This is the lower half of a small housing round the hip-end cross plate of a knee exerciser's base. It keeps fingers and spills away from a screw bearing, a limit switch and low-voltage leads.

Measure from the centre line, the floor, and the tub's hip-side face (L = 0).
- The upper half meets it at height 25 with the same outline, 228 x 76. Its two bosses, at ±70, L 50, take 3.5 mm screws from below.
- Two 22 mm frame tubes pass through both end walls at ±97, height 25.
- The cross plate, L 16 to 24, stands on the tub at height 7, with M4 threads from below at ±46, L 20.
- The track's keel, 58 wide with its underside at 13, enters the far wall.
- A 12 mm socket sits in the hip-side wall at +62, height 25.
- Two glued feet, 20 mm across and 4 high, at ±86, L 20, carry up to 130 N each.

600 a year.

The tub is a shallow tray with half-openings in its end walls, which suits a two-part injection mould. PC-ABS V0 resists knocks and is flame-retardant round the wiring.

The floor is 3 mm thick and fills the space between feet and cross plate. The feet sit straight under the plate, so their 130 N goes through the floor in compression and does not bend it. Two 4.5 mm holes let M4 screws draw the tub up to the plate.

Hollow pillars rise to the seam under the upper half's bosses. Each is open from below and closed by a 3 mm top, so a short screw reaches the boss and its head stays inside.

Every wall opening runs up to the seam, so the tub can be offered up from below with tubes, track and socket in place. The walls have 1.5° draft, and the lower outside edge is rounded to 7 mm for wiping.

The part in build123d (millimetres):

```python
"""Hip tub. X runs across from the centre line and Z up from the floor; the hip-side face (L = 0) lies at Y = -100, and L runs toward -Y."""

import functools
import math
from collections import namedtuple
from build123d import *

SIDES = (-1, 1)
DRAFT = 1.5
SHUT_OFF, INSIDE_R, ROOT_R = 3.5, 1.5, 1.2
HIP_Z = 25
TUBE_X = 97
TUBE_D = 22
FRAME_PLATE = 8
HIP_PLATE_Y = -116
FRAME_SCREW_X = 46
WALL, FLOOR_Z, TOP_Z = 3, 4, 68
BED_Z = FLOOR_Z + WALL
COVER_START, COVER_END = -550, -941
BLOCK_START, BLOCK_END = -100, -176
COVER_PLAN = [(112, COVER_START, 12), (135, -576, 16), (135, -914, 12), (74, COVER_END, 30)]
BLOCK_PLAN = [(114, BLOCK_START, 9), (114, BLOCK_END, 9)]
BLOCK_SCREWS = [(s * 70, -150) for s in SIDES]
LIP_FLANGE = 18
TRACK_HALF, TRACK_TOP, KEEL_HALF, KEEL_Z = 31.5, 62, 29, 13
FRAME_CABLE_X = 62
INLET_X, INLET_W, INLET_H = -41, 47, 27.5
SOCKET_X = -FRAME_CABLE_X
SOCKET_D = 12


def cos(angle):
    return math.cos(math.radians(angle))


def tan(angle):
    return math.tan(math.radians(angle))


def both(half):
    """A whole outline, anticlockwise, from its right half listed from top to bottom."""
    return [(-x, y, r) for x, y, r in half] + [p for p in half[::-1] if p[0]]


Corner = namedtuple("Corner", "entry middle exit radius turn")


def corners(points, closed=True):
    """Where the round of each corner (x, y, radius) begins, peaks and ends."""
    spots, out = [Vector(p[0], p[1]) for p in points], []
    for k, (spot, point) in enumerate(zip(spots, points)):
        if not closed and k in (0, len(spots) - 1):
            out.append(Corner(spot, spot, spot, 0, 0))
            continue
        come, go = (spot - spots[k - 1]).normalized(), (spots[(k + 1) % len(spots)] - spot).normalized()
        turn = math.degrees(math.atan2(come.cross(go).Z, come.dot(go)))
        radius = point[2] if len(point) > 2 else 0
        back = radius * tan(abs(turn) / 2)
        middle = spot + (go - come).normalized() * radius * (1 / cos(turn / 2) - 1) if back else spot
        out.append(Corner(spot - come * back, middle, spot + go * back, radius, turn))
    return out


def outline(points):
    """The face inside a ring of corners (x, y) or (x, y, radius)."""
    ring, edges = corners(points), []
    for before, corner in zip(ring[-1:] + ring, ring):
        if (corner.entry - before.exit).length > 1e-5:
            edges.append(Edge.make_line(before.exit, corner.entry))
        if (corner.exit - corner.entry).length > 1e-5:
            edges.append(Edge.make_three_point_arc(corner.entry, corner.middle, corner.exit))
    face = Face(Wire(edges))
    return face if face.normal_at().Z > 0 else -face


def shifted(points, by, closed=True):
    """The same corners moved to the left of their way: inward, on an anticlockwise ring."""
    spots, out = [Vector(p[0], p[1]) for p in points], []
    for k, (spot, corner) in enumerate(zip(spots, corners(points, closed))):
        way = spot - spots[k - 1] if k or closed else spots[1] - spot
        moved = spot + way.normalized().rotate(Axis.Z, 90 + corner.turn / 2) * by / cos(corner.turn / 2)
        out.append((moved.X, moved.Y, max(corner.radius - by * math.copysign(1, corner.turn), 0) if corner.radius else 0))
    return out


def rod(at, along, d, length, draft=0, mode=Mode.ADD):
    """A round boss or hole from a point; with draft it narrows toward its far end."""
    plane, end = Plane(at, z_dir=along), d / 2 - length * tan(draft)
    add(Solid.make_cone(d / 2, end, length, plane) if draft else Solid.make_cylinder(d / 2, length, plane), mode=mode)


def cored(at, along, d, length, draft=0):
    rod(at, along, d, length, draft, Mode.SUBTRACT)


def round_root(radius=ROOT_R):
    """Rounds the corner in which what was added last meets its wall."""
    fillet(edges(Select.NEW), radius)


UP = (0, 0, 1)
DOWN = (0, 0, -1)
FOOTWARD = (0, -1, 0)


@functools.cache
def tub_body(name, inset=0):
    plan = COVER_PLAN if name == "cover" else BLOCK_PLAN
    with BuildPart() as body:
        extrude(-(Plane.XY.offset(HIP_Z) * outline(shifted(both(plan), inset))), HIP_Z - FLOOR_Z - inset, taper=DRAFT)
        fillet(body.faces().sort_by(Axis.Z)[0].edges(), 7 - inset)
    return body.part


def leaning(half, closed_z, open_z):
    """The right edge of an opening, from its closed end toward the parting."""
    return [(half, closed_z, 0), (half + abs(open_z - closed_z) * tan(SHUT_OFF), open_z, 0)]


def wall_openings(name, upper):
    """What passes through the end walls, as solids that open to the seam."""
    y = COVER_START if name == "cover" else BLOCK_END
    if upper:
        track = [*leaning(LIP_FLANGE + 0.2, TOP_Z - WALL, TRACK_TOP + 0.4), *leaning(TRACK_HALF + 0.4, TRACK_TOP + 0.4, HIP_Z - 1)]
    else:
        track = leaning(KEEL_HALF + 0.4, KEEL_Z - 0.4, HIP_Z + 1)[::-1]
    with BuildPart() as openings:
        extrude(Plane.XZ.offset(-y) * outline(both(track)), 8, both=True)
        for wall_y in [y] if name == "cover" else [BLOCK_START, BLOCK_END]:
            for s in SIDES:
                rod((s * TUBE_X, wall_y + 10, HIP_Z), FOOTWARD, TUBE_D + 0.6, 20)
        socket_x, socket_y = (SOCKET_X, COVER_START) if name == "cover" else (FRAME_CABLE_X, BLOCK_START)
        rod((socket_x, socket_y + 8, HIP_Z), FOOTWARD, SOCKET_D + 0.2, 16)
        if name == "cover":
            inlet = both([*leaning(INLET_W / 2 + 0.1, INLET_H / 2, 0), (INLET_W / 2 + 0.1, -INLET_H / 2, 0)])
            extrude(Plane.XZ.offset(-COVER_END) * Pos(INLET_X, HIP_Z) * outline(inlet), 8, both=True)
    return openings.part


def tub_features(name, screws, plate_y):
    """Hollows a tub, and gives it the pillars under the upper half's bosses and the holes for its cross plate."""
    add(tub_body(name))
    add(tub_body(name, WALL), mode=Mode.SUBTRACT)
    for spot in screws:
        rod((*spot, BED_Z - 1), UP, 13.4, HIP_Z - BED_Z + 1, DRAFT)
        round_root(INSIDE_R)
        cored((*spot, FLOOR_Z), UP, 8.6, HIP_Z - FLOOR_Z - WALL, DRAFT)
        cored((*spot, HIP_Z), DOWN, 3.9, WALL)
    for s in SIDES:
        cored((s * FRAME_SCREW_X, plate_y - FRAME_PLATE / 2, FLOOR_Z), UP, 4.5, WALL)
    add(wall_openings(name, False), mode=Mode.SUBTRACT)


with BuildPart() as part:
    tub_features("block", BLOCK_SCREWS, HIP_PLATE_Y)

result = part.part
```
